This plate lies under a towing robot's plastic roof and carries two coupling units; 300 a year. Datum: centre of its top face, x across, y along.

- Support: posts with M8 threads at (±107.5, ±250).
- Units hang below at (0, ±217). Each has a 39.9 mm neck rising through the plate, and four M6 threads on a 70 mm circle, at 45° to the axes.
- Each unit passes on 650 N downward, and a 2,000 N level knock 53 mm above the datum.
- The roof lies 2 mm above and slopes down beyond y = ±288. It needs four M5 threads round each neck, on the same circle but on the axes, and M4 at (±179, ±270), where 24 mm bosses reach 2 mm down.
- A 170 × 224 mm battery and its 64 × 268 mm hatch tongue lift out through the middle; the hatch is 182 × 236 mm.
- A Wi-Fi aerial at (−120, 0) needs no metal round it. Its 106 mm cap reaches 1 mm down, and its carrier needs M4 threads at (−120, ±66).

Knocks at the coupling units load the plate most. A sideways 2,000 N acts 57 mm above the middle of an 8 mm plate: 114 N m, half of it to each side. Beside the neck hole and its threads 98 mm of metal is left, so the stress is 57,000 / (98 × 8² / 6) = 55 MPa; the 650 N adds about 33. 6061-T6 yields at about 240.

The blank is laser cut, with the two neck holes 1 mm small. They are then routed to 40 mm, +0.1/0, because the necks have only 0.1 mm of play, and a laser doesn't hold that through 8 mm. The corner seats are routed too, the threads tapped and the countersinks drilled. The plate is 410 × 572 mm and ends 2 mm before the roof starts to slope. M6 and M8 heads are countersunk, because the roof is only 2 mm above.

A 190 × 276 mm window passes the battery and its hatch. A 110 mm wide slot runs from it round the aerial, and also clears the cap. At the corners, seats 25 mm across and 2 mm deep receive the bosses and leave 6 mm for the M4 threads.

The part in OpenSCAD (millimetres):

```openscad
// Deck plate. z = 0 is its underside; the brief's datum lies on the top face, at z = 8.

$fn = 96;
eps = 0.01;

HEIGHT = 385;
SKIN = 3;  // wall of the ABS covers
DECK_SCREWS = [for (x = [-179, 179], y = [-270, 270]) [x, y]];
COVER_BOSS_H = 4;
COVER_BOSS_SEAT = 25;
GASKET_GAP = 2;
AERIAL_X = -120;
AERIAL_FLANGE = 106;
SHEET = 3;
WALL_X = 92;  // inner face
WALL_OUT = WALL_X + SHEET;
RAIL_W = 25;
RAIL_X = WALL_OUT + RAIL_W / 2;
POST_Y = 250;
DECK_T = 8;
DECK_X = 205;
DECK_Y = 286;
DECK_WINDOW = [190, 276];  // hatch and battery pass through the window
DECK_TOP = HEIGHT - SKIN - GASKET_GAP;
DECK_Z = DECK_TOP - DECK_T;
AERIAL_PITCH = 132;
PIN_Y = 217;
BEZEL_SEAT = 40;
BEZEL_PCD = 70;
CLEAR = [[6, 6.6], [8, 9]];  // size, hole diameter
HEADS = [[6, 13.44], [8, 17.92]];  // ISO 10642: size, head diameter

function ring(diameter, count, first = 0) =
    [for (k = [0 : count - 1]) let (a = first + k * 360 / count) diameter / 2 * [cos(a), sin(a)]];

// The points, then the same at half a turn.
function opposite(points) = concat(points, [for (p = points) -p]);

POSTS = [for (x = [-RAIL_X, RAIL_X], y = [-POST_Y, POST_Y]) [x, y]];
PINS = opposite([[0, -PIN_Y]]);
AERIAL_SCREWS = [for (j = [-1, 1]) [AERIAL_X, j * AERIAL_PITCH / 2]];
BEZEL_HOLES = ring(BEZEL_PCD, 4);
GUIDE_HOLES = ring(BEZEL_PCD, 4, 45);
BEZEL_SCREWS = opposite([for (p = BEZEL_HOLES) p - [0, PIN_Y]]);
HOUSING_SCREWS = opposite([for (p = GUIDE_HOLES) p - [0, PIN_Y]]);
COVER_BOSS_Z = HEIGHT - SKIN - COVER_BOSS_H;

module rounded_rectangle(size, r) {
    offset(r = r) square([size[0] - 2 * r, size[1] - 2 * r], center = true);
}

module holes(diameter, points) {
    for (p = points) translate(p) circle(d = diameter);
}

// Cutter for a 90 degree countersunk screw, with its head flush at z = 0.
module countersunk(size) {
    head_r = lookup(size, HEADS) / 2;
    translate([0, 0, -DECK_T - eps]) cylinder(h = DECK_T + 2 * eps, d = lookup(size, CLEAR));
    translate([0, 0, -head_r]) cylinder(h = head_r + eps, r1 = 0, r2 = head_r + eps);
}

module deck() {
    difference() {
        linear_extrude(DECK_T) difference() {
            rounded_rectangle([2 * DECK_X, 2 * DECK_Y], 12);
            holes(BEZEL_SEAT, PINS);
            holes(5, BEZEL_SCREWS);
            holes(4, concat(AERIAL_SCREWS, DECK_SCREWS));
            rounded_rectangle(DECK_WINDOW, 8);
            // the aerial lies clear of metal
            hull() holes(AERIAL_FLANGE + 4, [[AERIAL_X, 0], [0, 0]]);
        }
        for (p = DECK_SCREWS)
            translate([p[0], p[1], COVER_BOSS_Z - DECK_Z]) cylinder(h = DECK_T, d = COVER_BOSS_SEAT);
        for (p = POSTS) translate([p[0], p[1], DECK_T]) countersunk(8);
        for (p = HOUSING_SCREWS) translate([p[0], p[1], DECK_T]) countersunk(6);
    }
}

deck();
```
